M3 screws hang by their heads in a slot and queue toward a release unit. Pushed from behind, they could climb over each other. This part lies above the queue and prevents it.

Datum: z = 0 at the top of the fixed rails, y = 0 at the slot's middle, x along the flow.

- Heads are 5.6 wide and 2.4 high. Up to x = -11 they ride on a vibrating tongue, 0.4 higher than the rails, which lifts another 0.1.
- The queue needs cover from x = -52 on. A fixed cover begins at x = 7.5.
- A bridge holds the part from above, between x = -21 and -9: a flat seat at z = 6.3, a shoulder at y = -5, and a 3.4 hole at x = -15, y = 0, with the screw head's seat at z = 17.3.
- Steel heads rub along it for two shifts a day.
- Make 200 a year.

The gap over the heads decides everything. With the underside at z = 3.3 there is 0.9 over heads on the rails and 0.4 over heads on the tongue at the top of its swing. A second head would need 2.4, so none can climb.

Seat and underside then leave a thickness of 3. The strip is 59 long, stops 0.5 before the cover, and is 10 wide, with one edge against the bridge's shoulder so that a single screw holds it straight. The M3 thread goes right through. An M3 x 14 screw ends level with the underside, where a longer one would catch the heads.

At the entry the underside starts at 4.8 and comes down at 15°, so a head that arrives high is pressed down and not stopped.

I saw it from ground O1 flat stock, which is already true to thickness, tap it and harden it to 54 HRC against the rubbing. The lead-in is ground after hardening.

The model, in FreeCAD:

```python
"""Keeper strip. Lies over the heads, so that the screws can't climb out of the rails."""

import math

import FreeCAD as App
import Part
from FreeCAD import Vector


def tan(degrees):
    return math.tan(math.radians(degrees))


def about(width, middle=0):
    return middle - width / 2, middle + width / 2


INSERT_X = (4, 56)
ESCAPEMENT_X, RAIL_GAP = 109, 1
BODY_Y = (-40, 50)
FEED_X = INSERT_X[1] + RAIL_GAP - ESCAPEMENT_X
BRIDGE_X = (-21, -9)
BRIDGE_H = 19
KEEPER_Z = (3.3, 6.3)
KEEPER_W = 10
KEEPER_MOUTH, KEEPER_LEAD = 4.8, 15  # height and angle of the lead-in
KEEPER_SCREW = Vector(sum(BRIDGE_X) / 2, 0, KEEPER_Z[0] + 14)
COVER_X = (-6, 18)
COVER_Y = (11, BODY_Y[1])
COVER_NOSE = [(7.5, COVER_Y[0], 3.2), (7.5, -5), (15.5, -5), (15.5, 2, 3.2), (22.5, 14), (22.5, 22), (COVER_X[1], 26, 3.2)]


def across(points, ys):
    """An outline in x and z, extruded from one y to the other."""
    corners = [Vector(x, ys[0], z) for x, z in points]
    face = Part.Face(Part.makePolygon(corners + corners[:1]))
    return face.extrude(Vector(0, ys[1] - ys[0], 0))


(low, top), end = KEEPER_Z, COVER_NOSE[0][0] - 0.5
strip = across([(FEED_X, top), (FEED_X, KEEPER_MOUTH), (FEED_X + (KEEPER_MOUTH - low) / tan(KEEPER_LEAD), low), (end, low), (end, top)], about(KEEPER_W))
strip = strip.cut(Part.makeCylinder(3 / 2, BRIDGE_H, KEEPER_SCREW, Vector(0, 0, -1)))  # M3

result = strip
Part.show(result)
```
